We need 40 elbows a year for a robot arm, each turning the line of the arm through 90° and housing the drive that rolls the forearm. With the forearm end as datum, that drive seats 17 mm deep on a Ø66 pilot with a Ø78.8 flange, eight M3 on Ø72 and two Ø3 dowels, and its Ø74 circuit board and wiring reach 146.3 mm deep. The elbow joint's axis crosses the drive's axis squarely at 122 mm, and its output face lies 78 mm out, with a Ø26 pilot, eight M6 on Ø36 whose heads must be reached from inside, a Ø4 dowel on Ø51 and a peak torque of 200 N m; a separate cover may close the part against dust.

The screws toward the elbow joint go in from inside, and the board has to be reached too. So the bend is cut off along a slanting 45° plane, and a cover closes it with four M3. A Ø50 path through that opening takes both the facing cutter and the driver.

The curved hollow shape is a sand casting in A356 with walls of about 5 mm. The leg widens from Ø86 at the forearm to Ø96 at the bend, which makes room for the board and the wiring. Round the Ø66 pilot the metal stays thick for the M3 threads.

The wall at the output face is cast 16 mm thick and spot-faced to 14 under the screw heads. At 200 N m each M6 passes 200 / (8 × 0.018) = 1390 N, by friction between the faces.

The model, in CadQuery:

```python
"""Elbow."""

from math import cos, radians, sin, sqrt
import cadquery as cq

PITCH = {3: 0.5}
LEAD_IN = 0.5
RECESS_DEPTH = 17
SPOT_FACE = 2  # off the cast wall under the link screws' heads
CASE_THREAD = 7.3

# the large joint's output flange
PILOT_D, PORT, BULKHEAD = 26, 50, 16
GRIP = BULKHEAD - SPOT_FACE
LINK_COUNT, LINK_PCD, LINK_CLEAR = 8, 36, 6.6
DOWEL_PCD, DOWEL_D, DOWEL_LENGTH, DOWEL_PHASE = 51, 4, 10, 22.5

# the small joint's case
RECESS_D, CASE_D = 79, 66
CASE_COUNT, CASE_PCD, CASE_SCREW_D = 8, 72, 3
CASE_DOWEL_D, CASE_DOWEL_LENGTH, CASE_DOWEL_PHASE = 3, 8, 157.5

WALL = 5
NECK_END, NECK_RUN = 32, 8  # the thick front of a housing, which takes the gear case
BARREL_D = 102
COVER_THREAD = 7.5
LEG, REACH, MOUTH, THROAT, KNEE, OUTER_R = 122, 78, 86, 6, 96, 62
COVER_OFFSET, LUG_D, LUG_DEPTH, SCREW_AT = 4, 9, 12, (44, 31)

KNEE_Z = LEG - BARREL_D / 2 - THROAT  # where the leg ends and the bend begins
BEND_X = KNEE / 2 + THROAT  # where the bend ends and the barrel begins

ELBOW_FACE = cq.Plane(origin=(REACH, 0, LEG), xDir=(0, 0, -1), normal=(1, 0, 0))
COVER_PLANE = cq.Plane(
    origin=(-COVER_OFFSET * sqrt(0.5), 0, LEG + COVER_OFFSET * sqrt(0.5)),
    xDir=(1, 0, 1),
    normal=(-1, 0, 1),
)
CASE_SEAT = cq.Plane(origin=(0, 0, RECESS_DEPTH), xDir=(1, 0, 0), normal=(0, 0, -1))
COVER_SCREWS = [(a * SCREW_AT[0], b * SCREW_AT[1]) for a in (-1, 1) for b in (-1, 1)]


def spun(*points):
    """A solid of revolution about Z, through (diameter, z)."""
    return (
        cq.Workplane("XZ")
        .polyline([(d / 2, z) for d, z in points])
        .close()
        .revolve(360, (0, 0, 0), (0, 1, 0))
        .val()
    )


def drilled_hole(d, depth):
    """Holes start at z = 0 and run down."""
    return spun((0, 0), (d, 0), (d, -depth), (0, -depth - 0.3 * d))


def tapped_hole(d, depth):
    """A blind thread, drilled three pitches deeper."""
    core, end = d - PITCH[d], depth + 3 * PITCH[d]
    return spun((0, 0), (d, 0), (d, -depth), (core, -depth), (core, -end), (0, -end - 0.3 * core))


def placed(tool, places):
    """The tool at every point of a workplane."""
    return places.eachpoint(lambda place: tool.moved(place), True)


def oval(centre, a, b):
    """An ellipse in four quarters, on the half axis a and a half axis of length b along Y."""
    quarters = [
        cq.Edge.makeCircle(b, cq.Vector(0, 0, 0), cq.Vector(0, 0, 1), angle, angle + 90)
        for angle in (0, 90, 180, 270)
    ]
    x, z = a.x / b, a.z / b
    return cq.Wire.assembleEdges(quarters).transformGeometry(
        cq.Matrix([
            [x, 0, -z, centre.x],
            [0, 1, 0, centre.y],
            [z, 0, x, centre.z],
            [0, 0, 0, 1],
        ])
    )


def elbow_bend(wall=0):
    """Ellipses that fan out about the throat, from the leg round to the barrel."""
    radius = BARREL_D / 2
    # middle of the outer round, from the throat's centre
    mx, my = BEND_X + radius - OUTER_R, LEG + radius - OUTER_R - KNEE_Z
    sections = []
    for k in range(13):
        c, s = cos(radians(7.5 * k)), sin(radians(7.5 * k))
        along, aside = mx * c + my * s, mx * s - my * c
        if s * mx < c * my * (mx / (mx + OUTER_R)):
            far = (BEND_X + KNEE / 2 + (radius - KNEE / 2) * s / c * (mx + OUTER_R) / my - wall) / c
        elif c * (my + OUTER_R) < s * mx:
            far = (my + OUTER_R - wall) / s
        else:
            far = along + sqrt((OUTER_R - wall) ** 2 - aside ** 2)
        near = THROAT + wall
        half = KNEE / 2 + (radius - KNEE / 2) * sin(radians(min(15 * k, 90))) ** 2 - wall
        ray = cq.Vector(-c, 0, s)
        centre = cq.Vector(BEND_X, 0, KNEE_Z) + ray * ((far + near) / 2)
        sections.append(oval(centre, ray * ((near - far) / 2), half))
    return cq.Solid.makeLoft(sections)


def elbow_body():
    leg = cq.Solid.makeCone(MOUTH / 2, KNEE / 2, KNEE_Z)
    barrel = cq.Workplane(ELBOW_FACE).circle(BARREL_D / 2).extrude(-(REACH - BEND_X)).val()
    return elbow_bend().fuse(leg, barrel, tol=1e-3).clean()


def cover_lugs():
    r, lugs = LUG_D / 2, []
    for x, y in COVER_SCREWS:
        side = 1 if y > 0 else -1
        lugs.append(
            cq.Workplane(COVER_PLANE)
            .moveTo(x - r, y + side * 25)
            .lineTo(x - r, y)
            .threePointArc((x, y - side * r), (x + r, y))
            .lineTo(x + r, y + side * 25)
            .close()
            .extrude(LUG_DEPTH, both=True)
            .val()
        )
    return lugs


def elbow_room():
    """The cored room, less the four lugs for the cover."""
    bore = KNEE - 2 * WALL
    leg = spun(
        (0, 0), (CASE_D, 0), (CASE_D, NECK_END), (bore - 4, NECK_END + NECK_RUN + 4),
        (bore, KNEE_Z), (0, KNEE_Z),
    )
    barrel = (
        cq.Workplane(ELBOW_FACE)
        .workplane(offset=-BULKHEAD)
        .circle(BARREL_D / 2 - WALL)
        .extrude(-(REACH - BEND_X - BULKHEAD))
        .val()
    )
    return elbow_bend(WALL).fuse(leg, barrel, tol=1e-3).clean().cut(*cover_lugs())


body = cq.Workplane(obj=elbow_body()).cut(cq.Workplane(obj=elbow_room()))
body = body.cut(cq.Workplane(COVER_PLANE).rect(400, 400).extrude(200))

# The recess, pilot, screw circle and dowel holes that take a joint module.
recess = spun(
    (0, 0), (RECESS_D + 2 * LEAD_IN, 0), (RECESS_D, LEAD_IN), (RECESS_D, RECESS_DEPTH),
    (CASE_D + 2 * LEAD_IN, RECESS_DEPTH), (CASE_D, RECESS_DEPTH + LEAD_IN),
    (CASE_D, NECK_END + 1), (0, NECK_END + 1),
)
case_screws = cq.Workplane(CASE_SEAT).polarArray(CASE_PCD / 2, 0, 360, CASE_COUNT)
case_dowels = cq.Workplane(CASE_SEAT).polarArray(CASE_PCD / 2, -CASE_DOWEL_PHASE, 360, 2)
body = (
    body.cut(cq.Workplane(obj=recess))
    .cut(placed(tapped_hole(CASE_SCREW_D, CASE_THREAD), case_screws))
    .cut(placed(drilled_hole(CASE_DOWEL_D, CASE_DOWEL_LENGTH / 2 + 1), case_dowels))
)

# The pilot, which is the harness's way too, the screw circle and the dowel hole that take an
# output flange; the screws' seat is faced from behind.
pilot = spun(
    (0, 0), (PILOT_D + 2 * LEAD_IN, 0), (PILOT_D, -LEAD_IN),
    (PILOT_D, -BULKHEAD - 1), (0, -BULKHEAD - 1),
)
port = (
    cq.Workplane(ELBOW_FACE)
    .workplane(offset=-GRIP)
    .circle(PORT / 2)
    .extrude(-(REACH + BARREL_D / 2))
)
link_holes = (
    cq.Workplane(ELBOW_FACE)
    .polarArray(LINK_PCD / 2, 0, 360, LINK_COUNT)
    .circle(LINK_CLEAR / 2)
    .extrude(-GRIP)
)
dowel = cq.Workplane(ELBOW_FACE).polarArray(DOWEL_PCD / 2, DOWEL_PHASE, 360, 1)
body = (
    body.cut(cq.Workplane(obj=pilot.moved(ELBOW_FACE.location)))
    .cut(port)
    .cut(link_holes)
    .cut(placed(drilled_hole(DOWEL_D, DOWEL_LENGTH / 2 + 2), dowel))
)

cover_screws = cq.Workplane(COVER_PLANE).pushPoints(COVER_SCREWS)
result = body.cut(placed(tapped_hole(3, COVER_THREAD), cover_screws))
```
